Please add the soft parts to a fixed divider in an air chamber, 3,000 a year. Origin: chamber axis and mid-width, divider along +y.

The chamber is 49 mm in bore and 20 mm wide, with 7 mm corners. The divider's rigid core is 17.6 mm long and has a 2.4 mm web that stops 1.2 mm from the bore. Its bare nose, 2.2 mm in radius and centred at y = 13.35, runs on a turning 23 mm rubber sleeve, but stops short of both end walls. A 1.8 mm hole runs through the core at y = 16.3. Two 3 mm pins, which hold the divider, run lengthwise through the core at x = ±4.4, y = 16.3, so no rubber may cover their holes.

No air at up to 10 bar may pass from either side. The divider is slid in lengthwise over the greased sleeve.

A vane's ribs land on each side, 13 to 19.5 mm from the axis, over about 60 mm2 with 250 N, after an impact of up to 0.04 J. The core has a sloping face 13 mm long, 1.5 mm behind each landing place.

Sealing and cushioning both call for rubber on the same core, so one TPU moulding does both. It is moulded over the core, with a strand through the 1.8 mm hole that ties its two ends together.

A band 4.4 mm wide follows the chamber's walls with two lips, each pressed in by 0.25 mm, so it seals in both directions. At the core's ends the band continues the nose's round shape out to the walls. Those short ends are the only places where rubber runs on rubber. Each has a ramp, 0.35 mm high and 1 mm long, that rides up onto the sleeve as the divider slides in.

The buffers fill the 1.5 mm in front of the core's sloping faces. 250 N over 60 mm2 is about 4 MPa. Straps over the core join them to the band, so no piece of rubber is left to hold by its bond alone.

The model, in FreeCAD:

```python
"""Divider seal."""

import math

import FreeCAD as App
import Part
from FreeCAD import Vector

edge_break = 0.3
pin_sink = 0.3  # lead-in where a pin goes in
chamber_d = 49
chamber_w = 20
chamber_corner = 7
divider_pin_x, divider_pin_y = 4.4, 16.3
sleeve_d = 23
web_inset = 1.2
rib_inset = 4
rib_root_y, rib_root_h, rib_tip_h = 8.5, 4.8, 2.4  # the ribs' height from the blade's middle
band_w, lip_w, valley_w = 4.4, 0.6, 1.2
valley_inset = 0.35
squeeze = 0.25
sleeve_squeeze = 0.35  # of a divider's hard, polished nose into the hub's sleeve
nose_ramp = 1  # lead-in at both ends of the nose
divider_web_t = 2.4
divider_hole_d, divider_boss_d = 3.05, 6  # the holes are straight, so that they load the pins next to the walls
divider_anchor_d = 1.8
divider_skirt_inset = 3.2
buffer_from, buffer_to = 13, 19.5  # the stretch of the blade that lands on a divider's buffer
buffer_t, buffer_len = 1.5, 13
stop_gap = 0.02
wing_margin, wing_corner_r = 2, 0.6  # a wing of the core backs each buffer, and reaches past it
strap_inset = 0.5  # a strap on the core joins the buffers to the band
draft = 1
bore_draft = 0.5
rib_tip_y = chamber_d / 2 - rib_inset
rib_slope = (rib_root_h - rib_tip_h) / (rib_tip_y - rib_root_y)
nose_y = sleeve_d / 2 - sleeve_squeeze + band_w / 2  # the middle of the nose's round
end_angle = 136  # each way, where the vanes meet the buffers, which give about 1 degree more at 6 bar


def polygon_wire(points):
    return Part.makePolygon(points + points[:1])


def polygon_face(points):
    return Part.Face(polygon_wire(points))


def blade_outline(inset, x, root_y):
    """The chamber's section at x, drawn in by inset, from root_y to its round end."""
    tip_y = chamber_d / 2 - inset
    h = chamber_w / 2 - inset
    r = chamber_corner - inset
    y, z = tip_y - r, h - r  # the middle of the upper corner's round
    k = r * math.sqrt(0.5)
    return Part.Wire([
        Part.LineSegment(Vector(x, root_y, -h), Vector(x, y, -h)).toShape(),
        Part.Arc(Vector(x, y, -h), Vector(x, y + k, -z - k), Vector(x, tip_y, -z)).toShape(),
        Part.LineSegment(Vector(x, tip_y, -z), Vector(x, tip_y, z)).toShape(),
        Part.Arc(Vector(x, tip_y, z), Vector(x, y + k, z + k), Vector(x, y, h)).toShape(),
        Part.LineSegment(Vector(x, y, h), Vector(x, root_y, h)).toShape(),
        Part.LineSegment(Vector(x, root_y, h), Vector(x, root_y, -h)).toShape(),
    ])


def blade(inset, half_t):
    """A plain blade from the axis outward, half_t thick each way."""
    return Part.Face(blade_outline(inset, -half_t, 0)).extrude(Vector(2 * half_t, 0, 0))


def lip_band(root_y):
    """A blade filled out to its two lips, from root_y outward."""
    rows = [(band_w / 2, -squeeze), (band_w / 2 - lip_w, -squeeze), (valley_w / 2, valley_inset)]
    rows = [(-x, inset) for x, inset in rows] + rows[::-1]
    return Part.makeLoft([blade_outline(inset, x, root_y) for x, inset in rows], True, True)


def ramped_round(r, rise, length):
    """A round that presses on both walls, with a lead-in at each end."""
    end = chamber_w / 2 + squeeze
    middle = Part.makeCylinder(r, 2 * (end - length), Vector(0, 0, length - end))
    upper = Part.makeCone(r, r - rise, length, Vector(0, 0, end - length))
    lower = Part.makeCone(r - rise, r, length, Vector(0, 0, -end))
    return middle.multiFuse([upper, lower]).removeSplitter()


def rib_height(y):
    return rib_root_h - rib_slope * (y - rib_root_y)


def stop_point(y, depth):
    """In a divider: the point so deep under the face of a vane's ribs, y along its blade, at the end of the swing."""
    lean, angle = math.atan(rib_slope), math.radians(180 - end_angle)
    along = y + depth * math.sin(lean)
    h = rib_height(y) + stop_gap + depth * math.cos(lean)
    return (along * math.sin(angle) - h * math.cos(angle), along * math.cos(angle) + h * math.sin(angle))


def both_sides(*side):
    """These points and their mirror images in X."""
    return [Vector(x, y, 0) for x, y in side] + [Vector(-x, y, 0) for x, y in side[::-1]]


def divider_wings():
    """The rear half of the two wings, whose slanted faces carry the buffers."""
    front, back = divider_pin_y - divider_boss_d / 2, divider_pin_y + divider_boss_d / 2
    (x0, y0), (x1, y1) = stop_point(buffer_from, buffer_t), stop_point(buffer_to + wing_margin, buffer_t)
    slope = (y1 - y0) / (x1 - x0)
    height = buffer_len / 2
    inset = height * math.tan(math.radians(draft))
    foot = both_sides((x0 + (front - y0) / slope, front), (x1, y1), (x1 - (back - y1) * slope, back))
    top = []  # the foot's outline, drawn in by the draft
    for a, b, c in zip(foot[-1:] + foot[:-1], foot, foot[1:] + foot[:1]):
        u, v = (b - a).normalize(), (c - b).normalize()
        top.append(b + (v - u) * (inset / u.cross(v).z) + Vector(0, 0, height))
    wings = Part.makeLoft([polygon_wire(foot), polygon_wire(top)], True, True)
    corners = [e for e in wings.Edges
               if 0.01 < e.CenterOfMass.z < height - 0.01 and e.CenterOfMass.y > divider_pin_y]
    return wings.makeFillet(wing_corner_r, corners)


def make_divider_core():
    """A web, a block for the two pins, two wings, and the round nose on which the vane's sleeve runs."""
    half = chamber_w / 2 - web_inset
    inset = half * math.tan(math.radians(draft))
    pins = [(-divider_pin_x, divider_pin_y), (divider_pin_x, divider_pin_y)]

    w = divider_web_t / 2
    web = polygon_face([
        Vector(-w, divider_pin_y, 0),
        Vector(w, divider_pin_y, 0),
        Vector(w - inset, divider_pin_y, half),
        Vector(-w + inset, divider_pin_y, half),
    ]).extrude(Vector(0, chamber_d / 2 - divider_pin_y, 0))
    web = web.common(blade(web_inset, divider_web_t))

    r = divider_boss_d / 2
    block = polygon_face([
        Vector(-divider_pin_x, divider_pin_y - r, 0),
        Vector(-divider_pin_x, divider_pin_y + r, 0),
        Vector(-divider_pin_x, divider_pin_y + r - inset, half),
        Vector(-divider_pin_x, divider_pin_y - r + inset, half),
    ]).extrude(Vector(2 * divider_pin_x, 0, 0))
    bosses = [Part.makeCone(r, r - inset, half, Vector(x, y, 0)) for x, y in pins]
    block = block.multiFuse(bosses).removeSplitter()

    nose = Part.makeCylinder(band_w / 2, half, Vector(0, nose_y, 0))
    core = block.fuse(web).fuse(divider_wings()).fuse(nose).removeSplitter()

    anchor_r = divider_anchor_d / 2
    holes = [Part.makeCone(anchor_r, anchor_r + half * math.tan(math.radians(bore_draft)), half,
                           Vector(0, divider_pin_y, 0))]
    hole_r = divider_hole_d / 2
    for x, y in pins:
        holes.append(Part.makeCylinder(hole_r, half, Vector(x, y, 0)))
        holes.append(Part.makeCone(hole_r, hole_r + pin_sink, pin_sink, Vector(x, y, half - pin_sink)))
    for hole in holes:
        core = core.cut(hole)
    return core.fuse(core.mirror(Vector(0, 0, 0), Vector(0, 0, 1))).removeSplitter()


def divider_skin():
    """A band with two lips on the chamber's walls, whose ends carry the nose on to the walls, and a buffer on each wing; still solid."""
    toe, tip = stop_point(buffer_from, 0), stop_point(buffer_to, 0)
    band = lip_band(nose_y).cut(blade(divider_skirt_inset, band_w))
    nose = ramped_round(band_w / 2, sleeve_squeeze, nose_ramp).translated(Vector(0, nose_y, 0))

    # the strand that ties both sides together through the core
    strand_len = chamber_w - web_inset
    strand = Part.makeCylinder(divider_anchor_d / 2 + edge_break, strand_len,
                               Vector(0, divider_pin_y, -strand_len / 2))

    back = [(tip[0], tip[1] + buffer_t + 2 * edge_break), stop_point(buffer_from, buffer_t + edge_break)]  # inside the core
    buffers = polygon_face(both_sides(toe, tip, *back)).extrude(Vector(0, 0, buffer_len))
    buffers = buffers.translated(Vector(0, 0, -buffer_len / 2))

    strap_h = chamber_w / 2 - strap_inset
    strap = Part.makeBox(2 * divider_pin_x, nose_y + edge_break - toe[1], 2 * strap_h,
                         Vector(-divider_pin_x, toe[1], -strap_h))

    skin = band
    for piece in (nose, strand, buffers, strap):
        skin = skin.fuse(piece).removeSplitter()
    return skin


result = divider_skin().cut(make_divider_core()).removeSplitter()
Part.show(result)
```
